A reclining barber chair has a visible side member on each side of the seat. It carries the hinge of the backrest and the pivot of the leg rest. This is the left one. Datum: swivel axis (x to the sitter's left, y rearward) and floor (z).

- Seat frame: a vertical steel face at x = 220, with three 9 mm holes at y = -150, -20 and 104, z = 442.
- Back hinge at y = 178, z = 508; leg pivot at y = -247, z = 445. Both use 12 mm shoulder screws with 16 mm shoulders, heads inboard, in flanged nylon bushes of 14 mm outside diameter with 1 mm flanges.
- The moving frames' washers begin at x = 244.5.
- The cushion's side runs from x = 227 at y = -290 to x = 230 at y = 168, from z = 455 upward. Its lower edge is rounded to a radius of 13 mm, its rear corner to 34 mm.
- Loads: 1.4 kN at the back hinge, 600 N at the leg pivot.
- Wiped with disinfectant and seen from all sides.
- 1,200 a year.

The member has to link two pivots 430 mm apart in a slot about 14 mm wide, and look good doing it. I cast it in A356 aluminium in a gravity die, then brush and lacquer it. It is a curved plate 11 mm thick, from x = 232 to 243, which clears the cushion by 2 mm.

At each pivot a boss thickens it to 14 mm. With the bush's 1 mm flange that leaves 1 mm of the 16 mm shoulder for free running. The pivot holes are drilled to 14 mm after casting, since the linkage depends on their positions. At the hinge, 1.4 kN on a 12 x 12 mm bush is about 10 MPa.

Three round bosses reach inward to the frame's face at x = 220. They are tapped M8, 15 mm deep, from inside, so no screw shows. The edges have 5° of draft for the die. A crease along the outer face, below which it slopes inward 1 in 9, breaks up the flat side.

The part in FreeCAD (millimetres):

```python
"""Side rail left."""

from math import radians, sin, tan

import FreeCAD as App
import Part
from FreeCAD import Vector

DRAFT, POINT = 2, tan(radians(31))  # draft of the pivot bosses in degrees; height of a drill's point per mm of radius
PITCH = {8: 1.25}
TUBE_HALF = 214
CLEAT_T = 6
RAIL_SCREWS = (-150, -20, 104)
RAIL_SCREW_Z = 442
HINGE = (178, 508)
KNEE = (-247, 445)
HINGE_D = 12
EYE = 14
RAIL_IN, RAIL_OUT = 232, 243
RAIL = [(172, 540, 17), (150, 508, 60), (114, 474, 50), (60, 473, 200), (-30, 490, 300), (-150, 508, 70), (-205, 470, 30), (-265, 460, 15), (-265, 427, 15),
        (-180, 424, 400), (-50, 421, 900), (60, 423, 500), (168, 438, 60), (208, 515, 17)]
RAIL_CREASE = [(-235, 420), (-150, 456), (185, 434)]  # under it the rail's face falls away by 1 in 9


def outline(x, corners, inset=0):
    """A closed outline at x, each corner (y, z, radius) rounded by its own radius, then drawn in by inset."""
    points = [Vector(x, y, z) for y, z, _ in corners]
    arcs = []
    for i, (_, _, r) in enumerate(corners):
        corner = points[i]
        back = (points[i - 1] - corner).normalize()
        ahead = (points[(i + 1) % len(points)] - corner).normalize()
        half = back.getAngle(ahead) / 2
        inward = (back + ahead).normalize()
        centre = corner + inward * (r / sin(half))
        start = corner + back * (r / tan(half))
        middle = centre - inward * r
        end = corner + ahead * (r / tan(half))
        # the corners run counterclockwise: outer corners get tighter, inner ones wider
        outer = ahead.cross(back).x > 0
        scale = (r - inset) / r if outer else (r + inset) / r
        arcs.append([centre + (p - centre) * scale for p in (start, middle, end)])

    edges = []
    for i, (start, middle, end) in enumerate(arcs):
        edges.append(Part.Arc(start, middle, end).toShape())
        edges.append(Part.LineSegment(end, arcs[(i + 1) % len(arcs)][0]).toShape())
    return Part.Wire(edges)


def boss(y, z, radius, height, draft):
    """Drafted boss on the inside of the rail, rising towards -X."""
    return Part.makeCone(radius, radius - height * tan(radians(draft)), height, Vector(RAIL_IN, y, z), Vector(-1, 0, 0))


def rail_casting():
    inset = (RAIL_OUT - RAIL_IN) * tan(radians(5))
    casting = Part.makeLoft([outline(RAIL_IN, RAIL), outline(RAIL_OUT, RAIL, inset)], True, True)
    casting = casting.makeFillet(4, [e for e in casting.Edges if e.BoundBox.XMin > RAIL_OUT - 0.1])

    sections = []
    for y, z in RAIL_CREASE:
        top = Vector(RAIL_OUT + 1, y, z + 9)
        sections.append(Part.makePolygon([top, Vector(RAIL_OUT - 5, y, z - 45), Vector(RAIL_OUT + 1, y, z - 45), top]))
    crease = Part.makeLoft(sections, True, True)

    # bosses on the inside, rising towards -X
    eyes = [boss(y, z, 14, RAIL_IN - (RAIL_OUT - EYE), DRAFT) for y, z in (HINGE, KNEE)]
    bosses = [boss(y, RAIL_SCREW_Z, 10, RAIL_IN - (TUBE_HALF + CLEAT_T), 5) for y in RAIL_SCREWS]
    casting = casting.cut(crease).multiFuse(eyes + bosses).removeSplitter()

    # the full circles where the bosses meet the rail
    roots = [
        e for e in casting.Edges
        if len(e.Vertexes) == 1 and e.BoundBox.XMin > RAIL_IN - 0.1 and e.BoundBox.XMax < RAIL_IN + 0.1
    ]
    return casting.makeFillet(1.5, roots)


def tapped(size, thread):
    """Cutter of a tapped hole along +X from the origin."""
    pitch = PITCH[size]
    r, depth = round(size - pitch + 0.01, 1) / 2, thread + 2 * pitch
    axis = Vector(1, 0, 0)
    return Part.makeCylinder(size / 2, thread, Vector(0, 0, 0), axis).multiFuse([
        Part.makeCylinder(r, depth - thread, Vector(thread, 0, 0), axis),
        Part.makeCone(r, 0, r * POINT, Vector(depth, 0, 0), axis),
    ])


result = rail_casting()
for y, z in (HINGE, KNEE):
    result = result.cut(Part.makeCylinder((HINGE_D + 2) / 2, EYE + 2, Vector(RAIL_OUT, y, z), Vector(-1, 0, 0)))
for y in RAIL_SCREWS:
    result = result.cut(tapped(8, 15).translated(Vector(TUBE_HALF + CLEAT_T, y, RAIL_SCREW_Z)))

Part.show(result)
```
